Design the belly and side skin for the rear fuselage of an unmanned aeroplane, 20 a year, kept outdoors. Measure aft from its front seam and up from the belly there. It covers plywood frames for 511 mm. The outside narrows from 298 to 200 mm while the belly rises 34 mm; the sides lean in 10°, with 40 mm belly corners. The wing's underside lies 247 mm up at the centreline and rises 1.7° outward. The wing's root runs from 12 to 352 mm aft, flat underneath except for the first fifth, which curves up to the nose. From 354 mm aft a separate deck covers the top, 241 mm high there and 228 mm at the end, with skirts 26 mm deep. The landing gear's four M6 bolts cross the belly 265 mm aft, at ±62 mm across and ±10.5 mm along. On the port side sit a 12 mm switch (40 aft, 100 up) and 6 mm aerial stems at (255, 92) and (482, 100), with another in the belly 205 aft, 50 to port.

The taper is straight and the corner radius constant, so the belly and both sides are flat faces joined by two bends. The shell can therefore be cut flat by laser from 1.5 mm ASA sheet, bent hot over a form and painted. That avoids a full mould, and ASA suits life outdoors.

It stays open at the top and slides over the finished frames from behind. The upper edges follow the wing's underside with about 1 mm to spare, so the wing rests on its own supports and not on a thin edge. Behind the wing the sides drop to meet the deck's skirts with a 0.3 mm gap.

The gear bolts get 6.6 mm holes, the aerials 6.2 mm and the switch 12.2 mm. All are simple round holes in flat faces. Two 10 mm drain holes sit in the belly 320 mm aft. The belly falls forward to a glued frame whose rear face stands 309 mm aft, and on its wheels the aeroplane stands another 1.6° nose down. Holes 444 mm aft would let water pool there about 12 mm deep; at 320 mm less than 1 mm stays. The front bay, from 6 to 221 mm aft, has a like pair 16 mm aft. The landing gear's bay, from 225 to 305 mm aft, needs drains of its own, because water runs down the sides into it, outboard of the blocks that the gear's bolts clamp. It has a 6 mm hole on each side, 231 mm aft and 83 mm out, which clears both the frame and the gear's front edge at 238 mm.

The part in CadQuery (millimetres):

```python
"""Rear shell. x to port, y aft with the front seam at y = 840, z up from the belly at that seam."""

import math
import cadquery as cq


def sin(a):
    return math.sin(math.radians(a))


def cos(a):
    return math.cos(math.radians(a))


def tan(a):
    return math.tan(math.radians(a))


SHELL = 1.5
SKIN = 0.9
THICK_PLY = 6
BOND = 0.1  # glue line
CLEAR = {3: 3.4, 4: 4.5, 5: 5.5, 6: 6.6, 8: 8.4}
SIDES = (1, -1)  # port, starboard
LEAN = 10  # of the sides
POD_SEAM = 840
POD_END = 1351
FRONT = (149, 0, 265, 40, 35)
REAR = (100, 34, 228, 40, 18)
DECK_START = 1194
DECK_Z = 241
DECK_SKIRT = 26
DRAINS = [(s * 41, y) for s in SIDES for y in (856, 1160)]  # at the low front ends of the front and rear bays
GEAR_DRAINS = [(s * 83, 1071) for s in SIDES]  # outboard of the blocks under the gear's bolts
WHIP_AT = (50, 1045)
AERIAL_HOLE = 6.2
SWITCHES_AT = [(300, 125), (880, 100)]  # y, z on the port side
SIDE_WHIP_AT, DIPOLE_AT = (1095, 92), (1322, 100)
HALF_SPAN = 1500
WING_Z = 247
DIHEDRAL = 1.7
ROOT_LE, ROOT_TE, TIP_LE, TIP_TE = 852, 1192, 803, 1066
NOSE_HEIGHT = 3.5  # the section, in per cent of the chord, after Clark Y
LOWER = [(0, NOSE_HEIGHT), (1.25, 1.9), (5, 0.9), (10, 0.35), (20, 0)]
WING_FLOOR = SKIN + BOND
BOW_Y = 1105
BOW_BOLT_X, BOW_BOLT_Y = 62, (-10.5, 10.5)
BOW_BOLTS = [(s * BOW_BOLT_X, y) for s in SIDES for y in BOW_BOLT_Y]


def bore(plane, d, points=((0, 0),)):
    return cq.Workplane(plane).pushPoints(list(points)).circle(d / 2).extrude(3, both=True)


def slab(x0, x1, y0, y1, z0, z1):
    return (
        cq.Workplane("XY")
        .box(abs(x1 - x0), abs(y1 - y0), abs(z1 - z0))
        .translate(((x0 + x1) / 2, (y0 + y1) / 2, (z0 + z1) / 2))
    )


def reach(half, low, r_low):
    """How far the leaning side lies from the belly's centre line."""
    return (half - r_low) * cos(LEAN) + (low + r_low) * sin(LEAN) + r_low


def pod_row(y):
    f = max(y - POD_SEAM, 0) / (POD_END - POD_SEAM)
    return [a + f * (b - a) for a, b in zip(FRONT, REAR)]


def side_x(y, z):
    half, low, _, r_low, _ = pod_row(y)
    return (reach(half, low, r_low) - z * sin(LEAN)) / cos(LEAN)


def on_side(y, z, s=1):
    """A place on the pod's side: z outward, x aft."""
    here = cq.Vector(s * side_x(y, z), y, z)
    aft = cq.Vector(s * side_x(y + 1, z), y + 1, z) - here
    return cq.Plane(here, aft, aft.cross(cq.Vector(-s * sin(LEAN), 0, cos(LEAN))) * s)


def on_belly(x, y):
    """A place under the pod: z outward, y aft."""
    low = pod_row(y)[1]
    slope = pod_row(y + 1)[1] - low
    return cq.Plane((x, y, low), (-1, 0, 0), (0, slope, -1))


def rear_body(inset):
    """The tapering rear of the pod, solid and overlong, with its belly's corners rounded."""
    body = slab(-200, 200, POD_SEAM - 20, POD_END + 20, -50, 280)
    for face in (on_side(POD_END - 1, 100, 1), on_side(POD_END - 1, 100, -1), on_belly(0, POD_END - 1)):
        body = body.cut(cq.Workplane(face).workplane(offset=-inset).rect(3000, 3000).extrude(600))
    return body.faces("<Z").edges("not |X").fillet(REAR[3] - inset)


def side_cut(points, s):
    """A cutter through the rear side, from an outline of (y, z)."""
    out = on_side(POD_END - 1, 100, s).zDir
    outline = [cq.Vector(s * side_x(y, z), y, z) - out * 3 for y, z in points]
    return cq.Solid.extrudeLinear(cq.Wire.makePolygon(outline, close=True), [], out * 8)


def deck_edge(y):
    slope = (REAR[2] - DECK_Z) / (POD_END - DECK_START)
    return DECK_Z + slope * (y - DECK_START) - DECK_SKIRT


def trailing(x):
    return ROOT_TE + (TIP_TE - ROOT_TE) * abs(x) / HALF_SPAN


def inner_chord(x):
    return trailing(x) - (ROOT_LE + (TIP_LE - ROOT_LE) * abs(x) / HALF_SPAN) - SKIN


def foil_points(x, out=0):
    """(y, z) along the inside of the lower skin, from behind the nose to where it runs straight; out moves them outward."""
    chord = inner_chord(x)
    unit = chord / 100
    points = [cq.Vector(trailing(x) - (100 - t) * unit, WING_FLOOR + h * unit, 0) for t, h in LOWER]
    parameters = [math.sqrt(t / 100) for t, _ in LOWER]
    # square to the chord at the nose and tangent to the straight behind
    ways = [cq.Vector(NOSE_HEIGHT / 100, 1, 0) * (-0.16 * chord), cq.Vector(1, 0, 0) * (2 * chord * parameters[-1])]
    curve = cq.Edge.makeSpline(points, tangents=ways, parameters=parameters, scale=False)
    moved = []
    for p, u in zip(points[1:], parameters[1:]):
        way = curve.tangentAt(u, mode="parameter")
        moved.append((p.x + way.y * out, p.y - way.x * out))
    return moved


x = side_x(POD_SEAM, WING_Z)
saddle = [(y, WING_Z + side_x(y, WING_Z) * tan(DIHEDRAL) + z - 1) for y, z in foil_points(x, SKIN + BOND)]
top = saddle[0][1] + 4
edge = [(POD_SEAM, top), (POD_SEAM + THICK_PLY, top), *saddle, (DECK_START - 0.3, WING_Z + 1), (DECK_START - 0.3, deck_edge(DECK_START) - 0.3),
        (POD_END + 5, deck_edge(POD_END + 5) - 0.3), (POD_END + 5, 300), (POD_SEAM, 300)]

shell = (
    rear_body(0)
    .intersect(slab(-200, 200, POD_SEAM + 2 * BOND, POD_END, -60, 310))
    .cut(rear_body(SHELL))
)
for s in SIDES:
    shell = shell.cut(cq.Workplane(obj=side_cut(edge, s)))
    shell = shell.cut(slab(s * 60, s * 200, POD_SEAM - 1, POD_SEAM + 2, top + 0.5, 300))

shell = shell.cut(bore(on_belly(0, BOW_Y), CLEAR[6], BOW_BOLTS))
aerials = [on_belly(*WHIP_AT), on_side(*SIDE_WHIP_AT), on_side(*DIPOLE_AT)]
for places, d in (([on_belly(*at) for at in DRAINS], 10), ([on_belly(*at) for at in GEAR_DRAINS], 6),
                  (aerials, AERIAL_HOLE), ([on_side(*SWITCHES_AT[1])], 12.2)):
    for place in places:
        shell = shell.cut(bore(place, d))

result = shell
```
